Four spring terminals of a 400 V plug need a common insulating body, 200,000 a year. x = 0 is the front of the plug's floor; everything here lies behind it.

- Rests on the floor at x = −3, inside a 47.4 mm bore, later 46.4.
- Holds four pins on a 21.5 mm circle by shoulders 2 mm thick (8 mm, earth 9.5). Each pushes rearward with 37.5 N. Behind the shoulder the tail is a 6 mm half round, flat side outward, and must not turn.
- Two bosses, 6.2 and 7 mm, stand on a 34 mm circle at 45° to the pins.
- Each terminal has a spring 9.5 mm wide and a slide with a plate 11.3 × 1.4 mm. The slide's outer face runs 9.74 mm outward of the pin's axis; its front stop is at x = −6.5.
- A cover closes the body at x = −28.8 and is 3 mm thick. It must fit one way only.
- Creepage between poles: 6.3 mm.

The body must stay stiff beside live metal, so it is flame-retardant PA6 with 30% glass, injection moulded. All chambers open rearward and have 0.5° of draft, so a plain two-part mould is enough.

A skirt 2 mm high stands on the plug's floor and makes room for the pin shoulders. The carrier's own floor is 1.5 mm thick. Taken as a beam over the 9.9 mm chamber, with only 3.6 mm of width left beside the hole, it sees 37.5 × 9.9 / 4 / (3.6 × 1.5² / 6) ≈ 69 MPa, which this material bears. D-shaped holes keep the tails from turning. Two unequal holes, 6.5 and 7.3 mm, fit the bosses one way only.

Each chamber has grooves 1.6 mm high and 11.5 wide at the floor, which guide the slide with 0.1 mm a side there and widen slightly rearward. The cross of barriers is 1.7 mm thick at its foot and runs on 3.5 mm beyond the cover, which lengthens the surface path between poles. One arm is 2 mm longer and keys the cover.

CAD program (FreeCAD, mm):

```python
"""Contact carrier. Four chambers round a cross of barriers, each with grooves for its slide"""

import math
import FreeCAD as App
import Part
from FreeCAD import Vector

draft = 0.5
play = 0.1  # a side
poles, pin_circle = 4, 21.5
seam_x = -3
screw_circle = 34
screw_angle = 45
boss_d = (6.2, 7)  # unequal, so that the carrier fits one way only
shoulder_l = 2
tail_d = 6
strip_t, strip_w, bend_r = 0.76, 9.5, 3.05
loop_x = -10.5
back_l, back_angle, ramp_l, ramp_angle = 4, 18, 5.2, 20
slide_w = 11.3
slide_t = 1.4
shoulder_x = seam_x - shoulder_l
loop_y = strip_t + bend_r
mid_r = bend_r + strip_t / 2
origin, x_axis, z_axis = Vector(0, 0, 0), Vector(1, 0, 0), Vector(0, 0, 1)
waist = Vector(loop_x, loop_y, 0) + App.Rotation(z_axis, back_angle).multVec(Vector(-back_l, 2 * mid_r, 0))
knee = waist + App.Rotation(z_axis, -ramp_angle).multVec(Vector(-ramp_l, -2 * mid_r, 0))
slide_y = knee.y + bend_r + strip_t + play + slide_t
carrier_d, carrier_wall, barrier_t, barrier_l, barrier_key = 45.8, 1.5, 1.7, 23, 2
cover_x = -28.8
cover_t = 3
sleeve_l = 3.5
chamber_x = shoulder_x - carrier_wall
chamber_w = strip_w + 4 * play
cover_back = cover_x - cover_t


def rectangle(x, y, half_l, half_w, radius=0):
    """A wire square to the axis at x, centred on y, with rounded corners if there is a radius."""
    signs = ((1, 1), (-1, 1), (-1, -1), (1, -1))
    if not radius:
        points = [Vector(x, y + i * half_l, j * half_w) for i, j in signs]
        return Part.makePolygon(points + points[:1])
    corners = []
    for n, (i, j) in enumerate(signs):
        centre = Vector(x, y + i * (half_l - radius), j * (half_w - radius))
        angles = [math.radians(90 * n + a) for a in (0, 45, 90)]
        corners.append([centre + Vector(0, radius * math.cos(a), radius * math.sin(a)) for a in angles])
    edges = []
    for n, corner in enumerate(corners):
        edges.append(Part.Arc(*corner).toShape())
        edges.append(Part.LineSegment(corner[2], corners[(n + 1) % 4][0]).toShape())
    return Part.Wire(edges)


def bar(y, length, width, angle, end_x, taper, radius=0):
    """A drafted bar from chamber_x to end_x, its centre y out from the axis at the angle."""
    inset = (chamber_x - end_x) * math.tan(math.radians(taper))
    start = rectangle(chamber_x, y, length / 2, width / 2, radius)
    end = rectangle(end_x, y, length / 2 - inset, width / 2 - inset, radius - inset if radius else 0)
    return Part.makeLoft([start, end], True, True).rotated(origin, x_axis, angle)


def barrier_cross():
    """The barriers; one arm is longer, so that the cover fits one way only."""
    end_x = cover_back - sleeve_l
    return [bar(0, barrier_l, barrier_t, screw_angle, end_x, draft),
            bar(barrier_key / 2, barrier_l + barrier_key, barrier_t, -screw_angle, end_x, draft)]


track_y = slide_y - slide_t / 2
track_t, track_w = slide_t + 2 * play, slide_w + 2 * play
track_r = pin_circle / 2 + track_y
pole_angles = [n * 360 / poles for n in range(poles)]

# Floor, on a skirt as high as the pins' shoulders
skirt_r = carrier_d / 2 - carrier_wall
profile = [(shoulder_x, 0), (shoulder_x, skirt_r), (seam_x, skirt_r + play),
           (seam_x, carrier_d / 2 - play), (chamber_x, carrier_d / 2), (chamber_x, 0), (shoulder_x, 0)]
floor = Part.Face(Part.makePolygon([Vector(x, y, 0) for x, y in profile])).revolve(origin, x_axis, 360)

# Walls round the chambers and their grooves
walls = [bar(0, 2 * track_r, chamber_w + 2 * carrier_wall, angle, cover_x, draft) for angle in (0, 90)]
walls += [bar(track_r, track_t + 2 * carrier_wall, track_w + 2 * carrier_wall, angle, cover_x, draft,
              carrier_wall + 0.7) for angle in pole_angles]
part = floor.multiFuse(walls).removeSplitter()

# The chambers are cut as one cross, which the barriers then divide
chambers = [bar(0, 2 * track_r, chamber_w, angle, cover_x, -draft) for angle in (0, 90)]
chambers += [bar(track_r, track_t, track_w, angle, cover_x, -draft) for angle in pole_angles]
cavity = chambers[0].multiFuse(chambers[1:]).removeSplitter()
part = part.cut(cavity)

barriers = barrier_cross()
part = part.fuse(barriers[0].fuse(barriers[1]).removeSplitter()).removeSplitter()

# D holes that keep the pins from turning, and holes that key it on the bosses
d_hole = Part.makeCylinder(tail_d / 2 + 1.5 * play, carrier_wall, Vector(chamber_x, pin_circle / 2, 0), x_axis)
d_hole = d_hole.cut(Part.makeBox(carrier_wall, tail_d, chamber_w,
                                 Vector(chamber_x, pin_circle / 2 + 1.5 * play, -chamber_w / 2)))
holes = [d_hole.rotated(origin, x_axis, angle) for angle in pole_angles]
for angle, d in zip((screw_angle, screw_angle + 180), boss_d):
    hole = Part.makeCylinder(d / 2 + 1.5 * play, carrier_wall, Vector(chamber_x, screw_circle / 2, 0), x_axis)
    holes.append(hole.rotated(origin, x_axis, angle))
for hole in holes:
    part = part.cut(hole)

result = part.removeSplitter()
Part.show(result)
```
